Our instrument films drops on whole wafers, and this is the plate that they lie on. Wafers are 200 mm across and 0.725 mm thick; smaller samples weigh up to 0.5 kg. Staff load and lift them with tweezers, and only their weight holds them down.

Measure from the axis of the hub below, which the operator turns by hand. The hub's top is 82 mm across, with a spigot 20 mm across and 2 mm high in the middle, and M4 threads 6 mm deep at x = ±25, y = ±25. The camera lens can come within 104 mm of the axis at the plate's height, so stay inside that radius.

The face must be flat, since a tilted spot falsifies the angle we measure, and it must not scratch or shed particles. Water, diiodomethane or ethylene glycol may be spilt on it, and it is wiped with alcohol. People may press the rim with 30 N. 200 a year.

A wafer should lie on flat metal right to its edge. The disc is 206 mm across; a 1 mm chamfer leaves a face of 204 mm for the 200 mm wafer, and the rim stays 1 mm inside the room beside the lens.

Tweezers need to get under the edge, so four radial slots, 16 mm wide and 3 mm deep, run out through the rim. They begin 37 mm from the axis, so a centred round sample of more than 74 mm also has its edge over them. At 8 mm thickness, 5 mm remains under the slots.

The four M4 screws are countersunk, with their heads 0.5 mm below the face, where no wafer can touch them. They lie between the slots. A 20 mm recess underneath, 2.5 mm deep, fits the hub's spigot without touching its top.

A laser-cut disc of aluminium 6061-T6 is faced on both sides and milled. The top is then lapped flat and hard anodised, which resists scratching by samples and tweezers.

Where the slots and the screws' recesses meet the face, their edges have a radius of 0.4 mm, cut before lapping. Sharp edges can scratch a wafer, and the hard layer chips there and sheds particles. A radius of 0.5 mm would use up the whole wall of the recesses, which are 0.5 mm deep; 0.4 mm leaves 0.1 mm of it. Where the slots run out through the rim, beyond the wafer, their edges are broken by hand before anodising.

The model, in build123d:

```python
"""Platen. Wafer chuck 200."""

from build123d import *

LEAD_IN = 0.3
TABLE_HOLE = 25
SPIGOT_D = 20
SPIGOT_H = 2
SPIGOT_ROOM = 0.5
PLATEN_D = 206
PLATEN_T = 8
PLATEN_SLOT_W, PLATEN_SLOT_DEPTH, PLATEN_SLOT_R = 16, 3, 37
PLATEN_CHAMFER, PLATEN_SINK = 1, (9.5, 0.5)
PLATEN_EDGE_R = 0.4  # less than the depth of the screws' recesses
CLEAR = {2: 2.4, 2.5: 2.9, 3: 3.4, 4: 4.5, 5: 5.5, 8: 9}
SUNK_HEAD = 2.24  # ISO 10642, times the thread
UP = (0, 0, 1)
DOWN = (0, 0, -1)
BOTH = (-1, 1)
ON = (Align.CENTER, Align.CENTER, Align.MIN)
UNDER = (Align.CENTER, Align.CENTER, Align.MAX)


def at(point, out=UP, x_dir=None):
    return Plane(origin=point, x_dir=x_dir, z_dir=out).location


def four(x, y, z=0):
    return [(i * x, j * y, z) for i in BOTH for j in BOTH]


def drill(places, out, d, depth):
    with Locations(*[at(p, out) for p in places]):
        Cylinder(d / 2, depth, align=UNDER, mode=Mode.SUBTRACT)


def lead_in(places, out, d):
    with Locations(*[at(p, out) for p in places]):
        Cone(d / 2 - LEAD_IN, d / 2 + LEAD_IN, 2 * LEAD_IN, align=UNDER, mode=Mode.SUBTRACT)


def seat(places, out, d, depth):
    """H7 holes with a lead-in."""
    drill(places, out, d, depth)
    lead_in(places, out, d)


def countersink(places, out, m, depth):
    drill(places, out, CLEAR[m], depth)
    with Locations(*[at(p, out) for p in places]):
        Cone(m / 2, SUNK_HEAD * m / 2, (SUNK_HEAD - 1) * m / 2, align=UNDER, mode=Mode.SUBTRACT)


with BuildPart() as platen:
    Cylinder(PLATEN_D / 2, PLATEN_T, align=ON)
    chamfer(platen.edges().filter_by(GeomType.CIRCLE), PLATEN_CHAMFER)
    with BuildSketch(Plane.XY.offset(PLATEN_T)):  # room for tweezers under the wafer
        with PolarLocations(PLATEN_SLOT_R + PLATEN_D / 4, 4):
            SlotOverall(PLATEN_D / 2, PLATEN_SLOT_W)
    extrude(amount=-PLATEN_SLOT_DEPTH, mode=Mode.SUBTRACT)
    drill(four(TABLE_HOLE, TABLE_HOLE, PLATEN_T), UP, *PLATEN_SINK)  # the heads lie below the wafer
    countersink(four(TABLE_HOLE, TABLE_HOLE, PLATEN_T - PLATEN_SINK[1]), UP, 4, PLATEN_T)
    seat([(0, 0, 0)], DOWN, SPIGOT_D, SPIGOT_H + SPIGOT_ROOM)
    # Slots and recesses are rounded where they meet the face; the four arcs left out are the rim's
    fillet(platen.faces().sort_by(Axis.Z)[-1].edges().sort_by_distance((0, 0, PLATEN_T))[:-4], PLATEN_EDGE_R)

result = platen.part
```
